A hollow-shaft encoder rides on the motor's shaft, at up to 3,000 rpm. Its case must not turn, or the angle is wrong, yet it has to follow small axial and radial runout without loading its bearings. You're designing the link that does this.

The origin is the shaft axis, in the plane of the link. The motor offers two M3 threads on a 64 circle, at 60° and 120°, from above. The case, 48 across, offers two M3 threads from below, in feet 6.6 across and 1.5 high, at (-10, 17.8) and (-10, -17.8). The encoder's hub, 14 across, passes through the middle. At assembly the case must be trimmed by 5° each way. The only steady load is the drag of the encoder's bearings. It sits at about 100 °C. Yearly need: 3,000.

Stiff in rotation and soft in every other way means thin strip worked flat: 0.3 mm spring steel 301, laser-cut, with no bends to set.

A 27 mm frame floats between the two partners. One pair of arms runs along x to the case's feet, the other pair along y to the motor's screws. Each arm is 1.5 wide, and long for its width: 23.5 and 41 mm from the frame's edge to the screw. Out of plane they bend easily. In plane, each pair gives sideways, so between them the case can shift in x and y. Turning it would have to stretch one arm of a pair and push the other, and there the strip is stiff.

The arms start from bars 4 wide, so that the bending stays in the arms. The middle hole is 17 and clears the hub by 1.5. At the motor's screws, curved slots 3.4 wide allow the 5° each way.

The part in FreeCAD (millimetres):

```python
"""Encoder tether. A frame on two pairs of long arms: one pair runs along x to the encoder's feet, the other along y to the motor's screws. It gives every way but in torsion"""

import math
import FreeCAD as App
import Part
from FreeCAD import Vector

ENCODER_PCD = 64
ENCODER_ANGLE = 60
TETHER_T, TETHER_FRAME, TETHER_HOLE, TETHER_ARM, TETHER_ROOT = 0.3, 27, 17, 1.5, 4
TETHER_EAR, TETHER_SLOT, TETHER_TRIM = 8, 3.4, 5  # the slots let the case be trimmed by 5 degrees each way
FOOT_PLACES = [(-10, -17.8), (-10, 17.8)]
FOOT_D = 6.6


def polar(r, degrees):
    return Vector(r * math.cos(math.radians(degrees)), r * math.sin(math.radians(degrees)), 0)


def bar(x0, x1, y0, y1):
    return Part.makeBox(x1 - x0, y1 - y0, TETHER_T, Vector(x0, y0, 0))


def disc(d, x, y):
    return Part.makeCylinder(d / 2, TETHER_T, Vector(x, y, 0))


def slot_arc(angle, width):
    """A round-ended slot along the pitch circle, centred on the angle"""
    r, w = ENCODER_PCD / 2, width / 2
    start, end = angle - TETHER_TRIM, angle + TETHER_TRIM
    arcs = [
        Part.Arc(polar(r + w, start), polar(r + w, angle), polar(r + w, end)),
        Part.Arc(polar(r + w, end), polar(r, end) + polar(w, end + 90), polar(r - w, end)),
        Part.Arc(polar(r - w, end), polar(r - w, angle), polar(r - w, start)),
        Part.Arc(polar(r - w, start), polar(r, start) + polar(w, start - 90), polar(r + w, start)),
    ]
    return Part.Face(Part.Wire([a.toShape() for a in arcs])).extrude(Vector(0, 0, TETHER_T))


ENCODER_PLACES = [polar(ENCODER_PCD / 2, a) for a in (ENCODER_ANGLE, 180 - ENCODER_ANGLE)]

half, (foot_x, foot_y) = TETHER_FRAME / 2, FOOT_PLACES[1]
ear_x, ear_y = ENCODER_PLACES[0].x, ENCODER_PLACES[0].y

frame = bar(-half, half, -half, half)
solids = [bar(half - TETHER_ROOT, half, -foot_y, foot_y)]
solids += [bar(foot_x, half, y - TETHER_ARM / 2, y + TETHER_ARM / 2) for y in (foot_y, -foot_y)]
solids += [disc(FOOT_D, x, y) for x, y in FOOT_PLACES]
solids += [bar(-ear_x, ear_x, -half, -half + TETHER_ROOT)]
solids += [bar(x - TETHER_ARM / 2, x + TETHER_ARM / 2, -half, ear_y) for x in (ear_x, -ear_x)]
solids += [slot_arc(a, TETHER_EAR) for a in (ENCODER_ANGLE, 180 - ENCODER_ANGLE)]

holes = [disc(TETHER_SLOT, x, y) for x, y in FOOT_PLACES]
holes += [slot_arc(a, TETHER_SLOT) for a in (ENCODER_ANGLE, 180 - ENCODER_ANGLE)]
holes += [disc(TETHER_HOLE, 0, 0)]

body = frame.multiFuse(solids).removeSplitter().cut(holes)

# round every upright edge at the end of a flat side
sides = [f for f in body.Faces if type(f.Surface) == Part.Plane and abs(f.normalAt(0, 0).z) < 0.5]
corners = [
    e for e in body.Edges
    if e.BoundBox.ZLength > TETHER_T / 2 and any(e.isSame(o) for f in sides for o in f.Edges)
]
result = body.makeFillet(0.45, corners)
Part.show(result)
```
